- Locks a bicycle crank on its spindle so that neither can turn on the other. Two in each bicycle, 100,000 a year.
- Datum: the spindle's axis at the middle of the crank. The piece lies across it, with its own axis 8.5 mm to the side.
- Crank: a 9.525 mm hole right through. The boss ends 16 mm from the datum on the entry side; on the other side a washer's seat lies at 14 mm.
- Spindle: 16 mm round, with a flat 5 mm from its axis. The flat is 12.5 mm long in this piece's direction.
- An M6 nut, 5.2 mm high on a 1.6 mm washer, pulls it in.
- It must take up wear, and mechanics fit replacements with a file.
- Torque: 170 Nm, reversing when the rider brakes.
- Exposed to rain beside chromed cranks.

Reversing torque would soon work a plain pin loose, so this is a wedge that the nut keeps tight. Its shank is 9.49 mm, a sliding fit in the hole. A flat milled at 4 degrees bears on the spindle's flat, and leaves the shank thickest at the head and about 7.7 mm thick near the thread.

The angle is a balance. Its tangent is 0.07, below the friction of steel on steel, so the wedge holds even if the nut slackens. A steeper one could creep out.

The shoulder stands 5 mm short of the washer when fitted. Drawing it in by that much takes up 5 x 0.07 = 0.35 mm of wear.

It is headed from 23MnB4 bolt steel, with the M6 thread rolled, and tempered soft enough to file. The shank is ground, and the piece is chromed to match the crank.

The part in CadQuery (millimetres):

```python
"""Cotter. The origin is on its own axis, level with the spindle's: the brief's datum lies at x = -8.5. The head is toward +z, the thread toward -z."""

from math import cos, radians
import cadquery as cq

SPINDLE_FLAT = 5
COTTER_D = 9.525
COTTER_X = 8.5
COTTER_TAPER = 4
COTTER_DRAW = 5
COTTER_SEAT = 14

COTTER_FLAT = COTTER_X - SPINDLE_FLAT / cos(radians(COTTER_TAPER))  # from the cotter's axis, at its middle
COTTER_STEP, COTTER_TIP = COTTER_DRAW - COTTER_SEAT, -COTTER_SEAT - 9  # the shoulder stands that far behind the washer
COTTER_SHANK = [(COTTER_D / 2 - 0.02, z) for z in (COTTER_STEP + 1.5, 19)]
COTTER = [(0, COTTER_TIP), (2.4, COTTER_TIP), (3, COTTER_TIP + 0.6), (3, COTTER_STEP), *COTTER_SHANK, (COTTER_D / 2 - 1, 20), (0, 20)]

flat = (
    cq.Workplane("XY")
    .box(4, 2 * COTTER_D, 40, centered=(True, True, False))
    .translate((-2, 0, COTTER_STEP))
    .rotate((0, 0, 0), (0, 1, 0), -COTTER_TAPER)
    .translate((-COTTER_FLAT, 0, 0))
)

result = (
    cq.Workplane("XZ")
    .polyline(COTTER)
    .close()
    .revolve(360, (0, 0, 0), (0, 1, 0))
    .cut(flat)
)
```
